Enclose two brush wheels that scour copper wire, and gather the conducting dust. Zero: base top under the spindles, 2 right of the head; x right, y rearward.

Inside:
- spindles at z 54.5 and 87, ending at x 50; wheels 32 across, x 9 to 34
- bearing bosses 25.5 across, from the head (x -2) to x 4; the upper lifts 7.5 and moves 2 back
- a length stop, reaching y 70.5, z 37 to 79.

Wire enters from the front and pushes the stop with 20 N.

Outside:
- base: M5 threads at x 22, y -23 and 94
- side plate at x 51.5: M5 screws at y/z -7/117.5, -7/14, 77/14
- wheel guards at y -15: M4 screws at x 15 and 35, z 27 and 118.5
- suction elbow at y 85.5: mouth x 3 to 38, z 30 to 54; M4 screws at x/z 8/21, 33/21, 26/63.

With the elbow off, fingers must stay clear of the wheels (ISO 13857). 500 yearly.

Four neighbours are screwed to this enclosure on three sides, so it needs solid metal for threads as well as a smooth inside. A sand casting in A356 gives both, with a cheap pattern for 500 a year. The mating faces and the dust slots are milled.

It is a D-shaped shell with a flat back, open toward the side plate, so the pocket draws with 1.5 degrees of draft. The back is 4 thick, the top about 6 at the open edge. The floor is 20 thick, so that the side plate's lower threads lie below the level of the trough.

The bosses pass through a cut in the back, z 39 to 109, open at the front. The lifted boss reaches 107.2. Wire enters by a mouth from z 33 to 112.

Three slots, 8 x 24, pierce the rear wall about 9 above the trough's floor, whose rear corner is rounded to 20. They lie 69.5 from the lower wheel; ISO 13857 asks for 20 behind a slot 8 wide. Feet 12 thick stand out 15 at front and rear.

CAD program (build123d, mm):

```python
"""Hood."""

import math
from build123d import *

FORWARD = (0, -1, 0)
REARWARD = (0, 1, 0)
ABOVE = (0, 0, 1)
CLEAR = {3: 3.4, 4: 4.5, 5: 5.5, 6: 6.6}            # clearance holes
DRAFT, POCKET_DRAFT = 1, 1.5                        # castings and mouldings, degrees
STOCK, CAST_FILLET = 2, 3                           # on a casting's machined faces; in its inside corners
HEAD_W = 47
BOSS_D = 25.5
HEEL_CUT, HEEL_UNDER = 6, 1.5                       # the cut that levels a rear foot: its width, and how far it runs into the wall
HOOD_W = 51.5
HOOD_FRONT, HOOD_REAR, HOOD_H, HOOD_R = -15, 86, 125, 52
HOOD_WALL, HOOD_BACK, HOOD_FLOOR, HOOD_TROUGH_R = 6, 4, 20, 20
HOOD_LIPS, HOOD_LIP_Y = (33, 112), -1               # the mouth lies between these heights
HOOD_OPENING = (39, 109, 17)                        # for the bearing bosses: lower, upper and rear edge
HOOD_FOOT_T, HOOD_FOOT, HOOD_FOOT_R = 12, 15, 1.5   # thickness, how far it stands out, corners
M4_DEPTH, M5_DEPTH = 11, 12                         # holes in the castings; blind, but for the dust outlet's upper one, which opens into the pocket
HOOD_SCREW_X, HOOD_SCREW_OUT = 22, 8
HOOD_SCREWS = [(HOOD_SCREW_X, y) for y in (HOOD_FRONT - HOOD_SCREW_OUT, HOOD_REAR + HOOD_SCREW_OUT)]
SHIELD_W = 50
SHIELD_PITCH = 20
UPPER_SHIELD = (111.5, 25.5, 118.5)                 # height of the bend, length of the leg, height of the screws
LOWER_SHIELD = (31, 18.5, 27)
SHIELD_SCREW_X = [SHIELD_W / 2 + side * SHIELD_PITCH / 2 for side in (-1, 1)]
PLATE_SCREWS = [(-7, 117.5), (-7, 14), (77, 14)]
OUTLET_SEAT = HOOD_REAR - 0.5                       # milled on the hood's rear wall
DUST_SLOT_W, DUST_SLOT_H, DUST_SLOT_DEPTH = 8, 24, 13      # no finger passes; ISO 13857 asks 20 behind a slot of 8, and the wheels lie 69 away
DUST_SLOT_X, DUST_Z = (11, 22, 33), 42              # just above the hood's trough
OUTLET_WALL = 3
OUTLET_UNDER, OUTLET_TOP = (DUST_Z + side * (DUST_SLOT_H / 2 + OUTLET_WALL) for side in (-1, 1))
OUTLET_EAR_W = 12
OUTLET_SCREWS = [(8, OUTLET_UNDER - OUTLET_EAR_W / 2), (33, OUTLET_UNDER - OUTLET_EAR_W / 2), (26, OUTLET_TOP + OUTLET_EAR_W / 2)]


def across(x):
    """The plane square to the spindles at x; its sketches are drawn in y and z."""
    return Plane.YZ.offset(x)


def facing(at, way):
    """A place whose z points the given way."""
    return Location(Plane(origin=at, z_dir=way))


def along(x, y, z):
    """A place whose z runs along the spindles, and whose y points up."""
    return Location(Plane(origin=(x, y, z), x_dir=(0, 1, 0), z_dir=(1, 0, 0)))


def corners(sketch, *points):
    """The sketch's corners that lie nearest to the points."""
    return [min(sketch.vertices(), key=lambda v: math.dist((v.X, v.Y), p)) for p in points]


def tapered(plan, start, end, draft=DRAFT):
    """A form that has that plan at z = start, and narrows toward the end."""
    with BuildPart() as form:
        extrude(plan, amount=abs(end - start), dir=ABOVE, taper=draft)
        if end < start:
            mirror(about=Plane.XY, mode=Mode.REPLACE)
    return Pos(0, 0, start) * form.part


def drafted(outline, start, end, draft=DRAFT):
    """The same along the spindles, from an outline in y and z."""
    return across(0) * tapered(outline, start, end, draft)


def drill(places, diameter, depth):
    """Flat-bottomed holes that go in against each place's z."""
    return [place * Solid.make_cylinder(diameter / 2, depth, Plane.XY.offset(-depth)) for place in places]


def heel_cut(wall, top):
    """A disc cutter levels the foot behind a casting's rear wall."""
    with BuildPart() as chips:
        with Locations((0, wall - HEEL_UNDER, top)):
            Box(4 * HEAD_W, HEAD_W, HEEL_CUT, align=(Align.CENTER, Align.MIN, Align.MIN))
    return chips.part


def hood_outline(front, rear, bottom, top, radius, corner):
    """The D that hood and side plate share."""
    with BuildSketch() as side:
        with Locations((front, bottom)):
            Rectangle(rear - front, top - bottom, align=Align.MIN)
        fillet(corners(side, (rear, top)), radius)
        if corner:
            fillet(corners(side, (rear, bottom)), corner)
    return side.sketch


def hood_foot():
    with BuildSketch() as plan:
        with Locations((0, HOOD_FRONT - HOOD_FOOT)):
            RectangleRounded(HOOD_W, HOOD_REAR - HOOD_FRONT + 2 * HOOD_FOOT, HOOD_FOOT_R, align=Align.MIN)
    return plan.sketch


def hood_casting():
    """Its flat back is the left face. Origin: on that face, under the spindles, on the base."""
    grow, pad, end = HOOD_W * math.tan(math.radians(DRAFT)), STOCK + 1, HOOD_W + STOCK
    front, rear, shelf = HOOD_FRONT - pad, HOOD_REAR + grow, HOOD_FOOT_T + pad - 0.5
    low, high = HOOD_LIPS
    opening_low, opening_high, opening_rear = HOOD_OPENING
    with BuildSketch() as side:
        add(hood_outline(front, rear, 0, HOOD_H + grow, HOOD_R + grow, 0))
        with Locations((front - HOOD_FOOT, -pad)):
            RectangleRounded(HOOD_REAR + pad - front + 2 * HOOD_FOOT, shelf + pad, 2, align=Align.MIN)
        seat, curve = rear + STOCK, HOOD_H - HOOD_R                                     # stock for the dust outlet's seat
        Polygon((rear - STOCK, shelf), (seat, shelf), (seat, curve - STOCK), (rear - STOCK, curve + 3 * STOCK), align=None)
        fillet(corners(side, (front, shelf), (seat, shelf), (seat, curve - STOCK)), CAST_FILLET)
    with BuildSketch() as room:
        add(hood_outline(HOOD_LIP_Y, HOOD_REAR - HOOD_WALL, HOOD_FLOOR, HOOD_H - HOOD_WALL, HOOD_R - HOOD_WALL, HOOD_TROUGH_R))
        with Locations((HOOD_LIP_Y, low)):
            Rectangle(2 * HOOD_FOOT, high - low, align=(Align.MAX, Align.MIN))
        fillet(corners(room, (HOOD_LIP_Y, HOOD_FLOOR), (HOOD_LIP_Y, HOOD_H - HOOD_WALL), (2 * front, low), (2 * front, high)), CAST_FILLET + 1.5)
        fillet(corners(room, (HOOD_LIP_Y, low), (HOOD_LIP_Y, high)), 2)
    with BuildSketch() as opening:
        with Locations((opening_rear, opening_low)):
            RectangleRounded(opening_rear - 2 * front, opening_high - opening_low, BOSS_D / 2, align=(Align.MAX, Align.MIN))
    body, pocket = drafted(side.sketch, 0, end), drafted(room.sketch, end, HOOD_BACK, POCKET_DRAFT)
    pocket = fillet(pocket.faces().sort_by(Axis.X)[0].edges(), CAST_FILLET)
    window = drafted(opening.sketch, HOOD_BACK + CAST_FILLET, 0, POCKET_DRAFT)
    with BuildPart() as casting:
        add(body)
        add([pocket, window], mode=Mode.SUBTRACT)
    return casting.part


SHIELD_HOLES = [(x, HOOD_FRONT, shield[2]) for shield in (LOWER_SHIELD, UPPER_SHIELD) for x in SHIELD_SCREW_X]
OUTLET_HOLES = [(x, OUTLET_SEAT, z) for x, z in OUTLET_SCREWS]


def dust_slots():
    """On the outlet's seat. The bars between them guard the wheels when the outlet is off too."""
    with BuildSketch(Plane.XZ.offset(-OUTLET_SEAT)) as slots:
        with Locations(*[(x, DUST_Z) for x in DUST_SLOT_X]):
            SlotOverall(DUST_SLOT_H, DUST_SLOT_W, rotation=90)
    return slots.sketch


casting, slots = hood_casting(), dust_slots()
with BuildPart() as hood:
    add(casting)
    with BuildSketch():                                                             # sole, ends of the foot and right face
        add(hood_foot())
    extrude(amount=2 * HOOD_H, mode=Mode.INTERSECT)
    add(heel_cut(HOOD_REAR, HOOD_FOOT_T), mode=Mode.SUBTRACT)
    with Locations((0, HOOD_FRONT, HOOD_FOOT_T)):                                   # front
        Box(HOOD_W, HOOD_FOOT, HOOD_H, align=(Align.MIN, Align.MAX, Align.MIN), mode=Mode.SUBTRACT)
    add(drill([Pos(x, y, HOOD_FOOT_T) for x, y in HOOD_SCREWS], CLEAR[5], HOOD_FOOT_T), mode=Mode.SUBTRACT)
    with Locations((0, OUTLET_SEAT, HOOD_FOOT_T)):                                  # seat for the dust outlet
        Box(HOOD_W, HOOD_FOOT, HOOD_H, align=Align.MIN, mode=Mode.SUBTRACT)
    extrude(slots, amount=DUST_SLOT_DEPTH, dir=FORWARD, mode=Mode.SUBTRACT)
    add(drill([facing(mouth, REARWARD) for mouth in OUTLET_HOLES], 4, M4_DEPTH), mode=Mode.SUBTRACT)      # M4
    add(drill([along(HOOD_W, y, z) for y, z in PLATE_SCREWS], 5, M5_DEPTH), mode=Mode.SUBTRACT)      # M5
    add(drill([facing(mouth, FORWARD) for mouth in SHIELD_HOLES], 4, M4_DEPTH), mode=Mode.SUBTRACT)      # M4

result = hood.part
```
